Each large servo motor on a robot arm ends in an encoder, which needs a cover that fluid and chips can't pass.

Datum: the centre of the motor's rear face, a 180 mm square with hollowed corners.

- Tapped holes: four M6 on a 172 mm circle at 26° and every 90° on, and four M4 on a 135 mm circle at 45° and every 90° on.
- A flat rubber gasket, squeezed to 1.2 mm, lies on the face.
- Inside: a 50 mm square circuit board in the middle, 12 mm above the face, and an earth screw 33 mm to one side.
- The signal socket points out towards −x. It has an M16 thread 8 mm long and a nut 2.8 mm thick and 19 mm across flats. Its lead runs to the board.
- Fitters remove the cover often.
- Three per arm, 900 a year.

At 900 a year, year after year, a simple mould pays, and a moulded shell gives dome, rim and screw pillars in one piece. PA6 with 30 % glass stands up to cutting fluid and to repeated tightening.

The rim is 10 mm high and follows the motor's outline. An eight-sided dome, 118 mm across, rises over the board to 42 mm. From it a box runs out towards −x and gives the socket a nearly upright wall. That wall is 4 mm thick where the rest is 2.5 mm. With the nut it takes 6.8 mm of the socket's 8 mm thread.

Every side leans for the mould: 1.5° at the rim, 9° at the dome, 1° at the box. The socket's 16.5 mm hole would need a slide in the tool, so it is drilled afterwards.

Round each of the eight screws a pillar reaches down to the gasket, so that tightening presses the rubber instead of bending the rim.

The model, in FreeCAD:

```python
"""Large cap. z = 0 is its underside on the squeezed gasket, 1.2 mm above the motor's rear face; +z points away from the motor."""

import math
import FreeCAD as App
import Part
from FreeCAD import Vector

DRAFT = 1.5
CLEARANCE = {4: 4.5, 6: 6.6}

side = 180
scallop = (48, 56, 36)
tie_circle, tie_angle, tie = 172, 26, 6
rim = 10
dome = (118, 32)
CAP_WALL, CAP_END_WALL = 2.5, 4


def polar(r, angle, centre=(0, 0)):
    return centre[0] + r * math.cos(math.radians(angle)), centre[1] + r * math.sin(math.radians(angle))


def circle_of(d, count, first=0):
    return [polar(d / 2, first + 360 * k / count) for k in range(count)]


def box_corners(u0, u1, v0, v1, r):
    return [(u0, v0, r), (u1, v0, r), (u1, v1, r), (u0, v1, r)]


def cut_corners(u0, u1, v0, v1, cut, r):
    return [(u0 + cut, v0, r), (u1 - cut, v0, r), (u1, v0 + cut, r), (u1, v1 - cut, r),
            (u1 - cut, v1, r), (u0 + cut, v1, r), (u0, v1 - cut, r), (u0, v0 + cut, r)]


def outline(corners, z):
    """A closed wire through corners (u, v, radius)."""
    ends, edges = [], []
    for before, here, after in zip([corners[-1], *corners[:-1]], corners, [*corners[1:], corners[0]]):
        p, r = Vector(here[0], here[1], z), here[2]
        a = (Vector(before[0], before[1], z) - p).normalize()
        b = (Vector(after[0], after[1], z) - p).normalize()
        half = a.getAngle(b) / 2
        middle = p + (a + b).normalize() * (r / math.sin(half) - r)
        ends.append((p + a * (r / math.tan(half)), middle, p + b * (r / math.tan(half))))
    for (start, middle, end), after in zip(ends, [*ends[1:], ends[0]]):
        edges.append(Part.Arc(start, middle, end).toShape())
        edges.append(Part.LineSegment(end, after[0]).toShape())
    return Part.Wire(edges)


def inset(corners, by):
    """The corners of a counterclockwise outline that lies so far inside."""
    points = [Vector(c[0], c[1], 0) for c in corners]
    moved = []
    for before, here, after, corner in zip([points[-1], *points[:-1]], points, [*points[1:], points[0]], corners):
        a = Vector(0, 0, 1).cross((here - before).normalize())
        b = Vector(0, 0, 1).cross((after - here).normalize())
        p = here + (a + b) * (by / (1 + a.dot(b)))
        moved.append((p.x, p.y, corner[2]))
    return moved


def drafted(corners, *levels, widest=None, draft=DRAFT, edge=0):
    """A prism through levels along z that narrows both ways from its widest level (the first, if none is named); edge bevels the last end."""
    widest, slope = levels[0] if widest is None else widest, math.tan(math.radians(draft))
    rows = [(h, abs(h - widest) * slope) for h in levels]
    if edge:
        top, by = rows.pop()
        rows += [(top - edge * (1 - math.sin(a)), by + edge * (1 - math.cos(a))) for a in (0, math.pi / 4, math.pi / 2)]
    return Part.makeLoft([outline(inset(corners, by), h) for h, by in rows], True, True)


def rod(centre, d, start, end, end_d):
    return Part.makeCone(d / 2, end_d / 2, end - start, Vector(centre[0], centre[1], start))


def motor_corners():
    """The square with hollowed corners that motor and cap share."""
    flat, notch, r = scallop
    corner = [(side / 2, flat, 4), (notch, notch, r), (flat, side / 2, 4)]
    return [(*polar(math.hypot(u, v), math.degrees(math.atan2(v, u)) + 90 * k), fillet)
            for k in range(4) for u, v, fillet in corner]


def ties():
    """The cap's M6 screws."""
    return circle_of(tie_circle, 4, tie_angle)


def dome_screws():
    return circle_of(dome[0] + 17, 4, 45)


def cap_screws():
    """Places with their threads."""
    return [*((p, tie) for p in ties()), *((p, 4) for p in dome_screws())]


def cap_body(wall):
    """The cap's outside, or with a wall its inside: a rim, an eight-sided dome and the box for the plug."""
    a, top, low = dome[0] / 2 - wall, rim + dome[1] - wall, -1 if wall else 0
    end_wall = CAP_END_WALL if wall else 0
    box = box_corners(-side / 2 + 3 + end_wall, -10, wall - side / 6, side / 6 - wall, 5 - wall)
    body = drafted(inset(motor_corners(), wall), low, rim - wall, widest=0)
    body = body.multiFuse([
        drafted(cut_corners(-a, a, -a, a, 0.586 * a, 8), 1, top, draft=9, edge=0 if wall else 3),
        drafted(box, 1, top - 2, draft=1),
    ]).removeSplitter()
    if wall:
        body = body.cut([rod(p, d + 4.5, -2, rim, d + 5) for p, d in cap_screws()])
    return body


def signal_socket_at():
    """On the end of the plug's box, which leans by its draft."""
    x, z = polar(rim + dome[1] / 2 - 3, 89, (3 - side / 2, 1))
    return Vector(x, 0, z)


def cap_socket():
    x, z = polar(1, -1)
    way = Vector(x, 0, z)
    return Part.makeCylinder(16.5 / 2, CAP_END_WALL + 1 + 0.5, signal_socket_at() - way * 0.5, way)


def cap_ties():
    return [rod(p, CLEARANCE[d], 0, rim + 1, CLEARANCE[d] + 0.3) for p, d in cap_screws()]


def make_large_cap():
    cap = cap_body(0).cut(cap_body(CAP_WALL))
    return cap.cut([*cap_ties(), cap_socket()])


result = make_large_cap()
Part.show(result)
```
